Design the casing of a robot's first joint. It turns about an upright axis and carries the second joint on its side. Heights run from the top of the fixed foot.

From below comes a crossed roller bearing, 180 outside, from 3 to 27 mm up, with twelve M6 screws on a 167 circle. From above comes the reducer's ring, 170 outside with a 134 pilot. It seats at 73 mm, with twelve M8 on 150 that enter by 14. Both must run true to each other.

The second joint's axis is level, 130 mm up; its face is 110 mm out. It has a 90 mm pilot 4 mm long, twelve M8 on 112 that enter by 16.5, and two 10 mm dowels on that circle. Wires pass through its middle.

A 200 mm cap closes the top on a plane that rises by 15 degrees toward the second joint, 196 mm up on the axis, with four M4 on 182. A wire loop 160 mm across lies round the motor. Peak torque is 1,400 N m on either axis. IP54, 300 a year, no hard tooling.

The shape is a barrel with a short branch, hollow throughout. Milled from solid, it would start as a 25 kg block. Sand casting in A356 with one core gives the 6 mm wall directly, and needs only a pattern and a core box.

The bearing's bore and the 134 pilot are both open from below, so they can be turned in one chucking and run true. The thick ring between them takes the M6 threads from below and the M8 threads from above.

Above the reducer's seat the bosses of the cap screws are bored back to 171.5 mm, so that the 170 mm ring passes them. Between them the barrel is 188 mm wide inside. Both clear the wire loop.

The branch's end wall is 24 mm thick. The M8 holes, with tap run-out and drill point, go nearly 22 mm deep and so stay blind. By friction those screws hold 12 x 22 kN x 0.12 x 0.056 = 1,770 N m, above the peak. A 60 mm hole lets the wires through.

The part in CadQuery (millimetres):

```python
"""Base housing."""

import math
import cadquery as cq

PITCH = {4: 0.7, 6: 1, 8: 1.25}  # ISO metric coarse
TAP_DRILL = {4: 3.3, 6: 5, 8: 6.8}
PIN_PLAY = 0.1
LEAD_IN = 0.5
DOWEL_GRIP = 0.02

GASKET_T = 1
PILOT_L = 4
OUTPUT_DOWELS = (0, 150)  # the hub's screws carry the torque by friction; two dowels between them let the hub go on one way only
OUTPUT_TURN = 15
MARK_D, MARK_DEEP, MARK_IN = 2, 1, 4  # a dimple on each side of a joint's gap: they meet where the axis is mastered
GEAR_ROOM = 1.5  # the housings are bored so much wider than reducer and motor, down to their seat

# z runs from the face that the joint's output is screwed to up to its cap
gear_step, plate_t, lift, wall, slant = 3, 9, 3, 6, 15
cap_m, cap_grip, cap_screw, outer_m = 4, 8, 16, 6
d, skirt_d, skirt_top, branch_z, branch_d, face, end_wall = 200, 190, 28, 130, 166, 110, 24
seam, top, cap_pcd, boss_d = 196, 250, 182, 16
bearing_d, bearing_bore, bearing_w = 180, 90, 24
outer_pcd, outer_screw = 167, 30
inner_pcd, inner_m, inner_n, inner_screw = 112, 8, 12, 45
hub_t, hub_web = 14, 4.5
dowel, dowel_in = 10, 12
gear_d, gear_pilot, gear_w, gear_pcd, gear_m, gear_screw = 170, 134, 19, 150, 8, 50
cup_l, can_t, cable_hole = 55, 8, 60

bearing_top = lift + bearing_w
hub_top = bearing_w + hub_t
cup_z = hub_top + 2
cup_top = cup_z + cup_l
plate_z = cup_top - gear_step
seat, seat_d = plate_z - gear_w, gear_d - 3
outer_in, gear_in = outer_screw - bearing_w + outer_m + 0.5, gear_screw - gear_w - plate_t - can_t
inner_in = inner_screw - bearing_w - hub_web
hub_pilot = bearing_bore + PIN_PLAY


def sin(degrees):
    return math.sin(math.radians(degrees))


def cos(degrees):
    return math.cos(math.radians(degrees))


def tan(degrees):
    return math.tan(math.radians(degrees))


def revolved(*points):
    """Revolves an outline of (radius, z) about z."""
    return cq.Workplane("XZ").polyline(points).close().revolve(360, (0, 0, 0), (0, 1, 0))


def thread_depth(m, engaged):
    return math.ceil(2 * (engaged + 1.5 * PITCH[m])) / 2


def tap(places, m, engaged, above=0.0):
    """Blind tapped holes for screws that go in by `engaged`: the thread, the tap drill's overrun and its point."""
    thread, core = thread_depth(m, engaged), TAP_DRILL[m] / 2
    floor = thread + math.ceil(3 * PITCH[m] + 0.2) / 2
    hole = revolved((0, above), (m / 2, above), (m / 2, -thread), (core, -thread), (core, -floor), (0, -floor - core / tan(70))).val()
    return places.eachpoint(lambda at: hole.moved(at), True)


def ream(places, d, depth):
    """Blind reamed holes, with the drill's overrun and its point."""
    core = d / 2 - 0.1
    hole = revolved((0, 0), (d / 2, 0), (d / 2, -depth), (core, -depth), (core, -depth - 1), (0, -depth - 1 - core / tan(70))).val()
    return places.eachpoint(lambda at: hole.moved(at), True)


# The face of the housing's branch: z out of it, x toward the cap
branch = cq.Plane(origin=(face, 0, branch_z), xDir=(0, 0, 1), normal=(1, 0, 0))

# The slanted plane between housing and cap, high on the branch's side
seam_plane = cq.Plane(origin=(0, 0, seam), xDir=(cos(slant), 0, sin(slant)), normal=(-sin(slant), 0, cos(slant)))

# Where the four cap screws pass through the seam
cap_angles = (45, 135, 225, 315)
cap_holes = [
    (cap_pcd / 2 * cos(a), cap_pcd / 2 * sin(a), seam + cap_pcd / 2 * cos(a) * tan(slant))
    for a in cap_angles
]
boss_height = 1.2 * cap_screw  # how far a cap screw's boss reaches down from the seam

# Barrel and branch, solid
r, skirt = d / 2, skirt_d / 2
skin = (
    revolved((0, lift), (skirt, lift), (skirt, skirt_top), (r, skirt_top + r - skirt), (r, top), (0, top))
    .union(cq.Workplane(branch).circle(branch_d / 2).extrude(-face))
)
skin = skin.edges().filter(lambda e: e.geomType() not in ("CIRCLE", "LINE")).fillet(3)
skin = skin.cut(cq.Workplane(seam_plane).rect(3 * d, 3 * d).extrude(top))

# The cored room: the barrel's inside and the pocket behind the branch's face, less the bosses of the cap screws
floor, end = seat - 2, face - end_wall
room = (
    cq.Workplane("XY", origin=(0, 0, floor)).circle(d / 2 - wall).extrude(top)
    .union(cq.Workplane(branch).circle(branch_d / 2 - wall - 1).extrude(-face))
    .cut(cq.Workplane("XY", origin=(end, 0, 0)).box(d, 2 * d, 2 * top, centered=(False, True, False)))
    .cut(cq.Workplane("XY", origin=(0, 0, floor)).rect(2 * d, 2 * d).extrude(-d))
)
room = (
    room.edges()
    .filter(
        lambda e: e.BoundingBox().zmax < floor + 0.01
        or (e.BoundingBox().xmin > end - 0.01 and e.Center().z < floor + top - 1)
    )
    .fillet(2.5)
)
boss_r = (d - boss_d + wall / 2) / 2
for a, hole in zip(cap_angles, cap_holes):
    boss = (
        cq.Workplane("XY", origin=(boss_r * cos(a), boss_r * sin(a), hole[2] - boss_height))
        .circle(boss_d / 2 - 1 + wall / 4)
        .extrude(top)
    )
    room = room.cut(boss)

# the circular spline's seat
step_r = seat_d / 2 + 2
step = (
    cq.Workplane("XZ")
    .moveTo(0, 0)
    .lineTo(-step_r, 0)
    .lineTo(-step_r, seat - 2)
    .threePointArc((-step_r + 2 * cos(45), seat - 2 * sin(45)), (-step_r + 2, seat))
    .lineTo(0, seat)
    .close()
    .revolve(360, (0, 0, 0), (0, 1, 0))
)
room = room.cut(step)

# Bores for the bearing, the reducer and the motor
housing = (
    skin.cut(room)
    .cut(cq.Workplane("XY", origin=(0, 0, bearing_top)).circle(bearing_d / 2).extrude(-bearing_top))
    .cut(cq.Workplane("XY", origin=(0, 0, seat)).circle(gear_pilot / 2).extrude(-seat))
    .cut(cq.Workplane("XY", origin=(0, 0, seat)).circle((gear_d + GEAR_ROOM) / 2).extrude(top))
)
housing = housing.faces("<Z").edges(cq.selectors.RadiusNthSelector(0)).chamfer(LEAD_IN)

outer_places = cq.Workplane("YX", origin=(0, 0, bearing_top)).polarArray(outer_pcd / 2, 15, 360, 12)
gear_places = cq.Workplane("XY", origin=(0, 0, seat)).polarArray(gear_pcd / 2, 15, 360, 12)
housing = housing.cut(tap(outer_places, outer_m, outer_in)).cut(tap(gear_places, gear_m, gear_in))

# The face that a joint's output is screwed to: a pilot for its hub, the cable hole, the threads and the dowels' holes
housing = (
    housing.cut(cq.Workplane(branch).circle(hub_pilot / 2).extrude(-(PILOT_L + 1)))
    .cut(cq.Workplane(branch).circle(cable_hole / 2).extrude(-(end_wall + 1)))
)
housing = housing.faces(">X").edges(cq.selectors.RadiusNthSelector(0)).chamfer(LEAD_IN)

inner_places = cq.Workplane(branch).polarArray(inner_pcd / 2, OUTPUT_TURN + 180 / inner_n, 360, inner_n)
dowel_places = cq.Workplane(branch).pushPoints(
    [(inner_pcd / 2 * cos(OUTPUT_TURN + a), inner_pcd / 2 * sin(OUTPUT_TURN + a)) for a in OUTPUT_DOWELS]
)
housing = housing.cut(tap(inner_places, inner_m, inner_in)).cut(ream(dowel_places, dowel - DOWEL_GRIP, dowel_in))

cap_places = cq.Workplane("XY").pushPoints(cap_holes)
housing = housing.cut(tap(cap_places, cap_m, cap_screw - cap_grip - GASKET_T, above=2))

# One mark on the skirt, and one on the branch
mark_z = min(lift + MARK_IN, (lift + skirt_top) / 2)
housing = (
    housing.cut(cq.Workplane("YZ", origin=(-skirt_d / 2, 0, mark_z)).circle(MARK_D / 2).extrude(MARK_DEEP))
    .cut(cq.Workplane("XZ", origin=(face - MARK_IN, -branch_d / 2, branch_z)).circle(MARK_D / 2).extrude(-MARK_DEEP))
)

result = housing
```
